One of these sits on each end of every stator tooth in a servo motor, 480,000 a year, to keep the coil off the steel and, at the rear, hold two terminal pins and carry a circuit board at 120 °C. With the shaft axis and the stack's end face as datum, the tooth is 4.6 mm wide from 17.7 to 24 mm out and has a slot in its back 2.05 mm wide with its floor at 25.2 mm; the stator key, a 2 mm dowel in the housing, reaches into one tooth's slot to 26.7 mm from the axis, and the front insulator slides past it; the coil's end turns build up 4.6 mm high at the inner end and 6 mm at the outer, the rotor bore's radius is 16.5 mm, teeth repeat every 30°, and the next tooth's 1.1 mm tongue slides past, centred 6.4 mm off the centreline and 25.4 mm out. The pins are 0.8 mm thick, 3 mm either side at 25 mm, and the board lies 6.9 mm above the stack with a 1.2 mm pilot hole at 24.8 mm.

Wire pulled tight round a tooth needs a rounded support and a wall at each end. The saddle is 2.8 mm high with 0.5 mm edge radii. Its cheeks are 4.8 and 6 mm high, to match the end turns.

The inner cheek is 8.8 mm wide and just fits the 30° pitch. The outer one stops at 11.6 mm, which leaves about 0.3 mm to the passing tongue.

Glass-filled, flame-retardant PA6 is moulded in one piece and parted on the face that lies on the stack. The saddle is cored from that side, so its walls stay near the 1 mm of the cheeks.

A tenon 1.5 mm long drops into the slot in the tooth's back and stops the part swivelling. Above it a post rises to 6.9 mm and carries the board, and a 1.1 mm peg on the post pilots it.

The pins press into 0.79 mm holes, 3.3 mm deep, with 2.2 mm bosses round them.

CAD program (FreeCAD, mm):

```python
"""Tooth insulator."""

import math

import FreeCAD as App
import Part
from FreeCAD import Vector

DOWEL = 2
TOOTH_WIDTH, SLOT_IN, SLOT_OUT = 4.6, 17.7, 24
BACK_SLOT, BACK_SLOT_FLOOR = DOWEL + 0.05, 25.2  # takes the insulators' tenons and the stator key
TENON_END, TENON_LENGTH = 26.3, 1.5
SADDLE, SADDLE_R, CHEEK = 2.8, 0.5, 1
CHEEK_IN, CHEEK_OUT, CHEEK_IN_HEIGHT, CHEEK_HEIGHT = 8.8, 11.6, 4.8, 6  # the next tooth's tongue slides past the outer cheek's end
POST_HEIGHT = 6.9
PILOT_PEG = 1.1
PILOT_PEG_AT = 24.8
PILOT_PEG_LENGTH = 2.2
PIN = 0.8
PIN_DEPTH = 3.3
PIN_SPAN = 6
PIN_AT = 25
PIN_BOSS = 2.2
PIN_PRESS = 0.01  # on the plain shank; the pin's knurl stands 0.1 proud of it and bites
BOARD_T = 1.2


def rounded_rectangle(width, length, radius, y, z):
    """A wire centred on (0, y) at height z."""
    dx, dy = width / 2 - radius, length / 2 - radius
    centres = [(dx, dy), (-dx, dy), (-dx, -dy), (dx, -dy)]
    arcs = [
        Part.makeCircle(radius, Vector(cx, y + cy, z), Vector(0, 0, 1), 90 * i, 90 * (i + 1))
        for i, (cx, cy) in enumerate(centres)
    ]
    edges = []
    for i, arc in enumerate(arcs):
        edges.append(Part.makeLine(arcs[i - 1].Vertexes[-1].Point, arc.Vertexes[0].Point))
        edges.append(arc)
    return Part.Wire(edges)


def tapered_block(width, length, radius, y, height, taper):
    """A rounded block from z = 0 that narrows towards its far end; a negative height goes down."""
    inset = abs(height) * math.tan(math.radians(taper))
    base = rounded_rectangle(width, length, radius, y, 0)
    end = rounded_rectangle(width - 2 * inset, length - 2 * inset, radius - inset, y, height)
    return Part.makeLoft([base, end], True, True)


def end_edges(shape, z):
    """The edges that lie at height z."""
    return [e for e in shape.Edges if abs(e.CenterOfMass.z - z) < 0.01]


def saddle_pocket():
    """Cores the saddle out from the side that lies on the stack."""
    depth = SADDLE - CHEEK
    pocket = tapered_block(
        TOOTH_WIDTH - 2 * CHEEK, SLOT_OUT - SLOT_IN - 0.4, 0.5, (SLOT_IN + SLOT_OUT) / 2, depth, 2
    )
    return pocket.makeFillet(0.3, end_edges(pocket, depth))


half = TOOTH_WIDTH / 2
half_top = half - SADDLE / math.tan(math.radians(89))
start = SLOT_IN - CHEEK / 2
profile = Part.makePolygon([
    Vector(-half, start, 0),
    Vector(half, start, 0),
    Vector(half_top, start, SADDLE),
    Vector(-half_top, start, SADDLE),
    Vector(-half, start, 0),
])
saddle = Part.Face(profile).extrude(Vector(0, SLOT_OUT - SLOT_IN + CHEEK, 0))
saddle = saddle.makeFillet(SADDLE_R, [e for e in end_edges(saddle, SADDLE) if abs(e.CenterOfMass.x) > 1])
saddle = saddle.cut(saddle_pocket())

cheek_in = tapered_block(CHEEK_IN, CHEEK, 0.3, SLOT_IN - CHEEK / 2, CHEEK_IN_HEIGHT, 0.8)
cheek_out = tapered_block(CHEEK_OUT, CHEEK, 0.3, SLOT_OUT + CHEEK / 2, CHEEK_HEIGHT, 0.8)
bosses = [
    Part.makeCone(PIN_BOSS / 2, PIN_BOSS / 2 - 0.08, CHEEK_HEIGHT, Vector(side * PIN_SPAN / 2, PIN_AT + 0.15, 0))
    for side in (-1, 1)
]

# the post carries the connection board, and its peg pilots it
post_length = TENON_END - SLOT_OUT - 0.1
post = tapered_block(BACK_SLOT, post_length, 0.8, TENON_END - post_length / 2, POST_HEIGHT, 0.8)
r, top = PILOT_PEG / 2, POST_HEIGHT + PILOT_PEG_LENGTH
points = [(0, POST_HEIGHT), (r, POST_HEIGHT), (r - 0.02, POST_HEIGHT + BOARD_T), (r / 2, top), (0, top)]
half_section = Part.Face(Part.makePolygon([Vector(x, PILOT_PEG_AT, z) for x, z in points + points[:1]]))
peg = half_section.revolve(Vector(0, PILOT_PEG_AT, 0), Vector(0, 0, 1), 360)

# the tenon fills the slot in the tooth's back, so that the insulator cannot swivel
tenon_width = TENON_END - BACK_SLOT_FLOOR
tenon = tapered_block(BACK_SLOT, tenon_width, 0.3, TENON_END - tenon_width / 2, -TENON_LENGTH, 0.8)
tenon = tenon.makeChamfer(0.2, end_edges(tenon, -TENON_LENGTH))

insulator = saddle.multiFuse([cheek_in, cheek_out] + bosses + [post, peg, tenon]).removeSplitter()
holes = [
    Part.makeCylinder(
        (PIN - PIN_PRESS) / 2, PIN_DEPTH, Vector(side * PIN_SPAN / 2, PIN_AT, CHEEK_HEIGHT), Vector(0, 0, -1)
    )
    for side in (-1, 1)
]
result = insulator.cut(holes).removeSplitter()
Part.show(result)
```
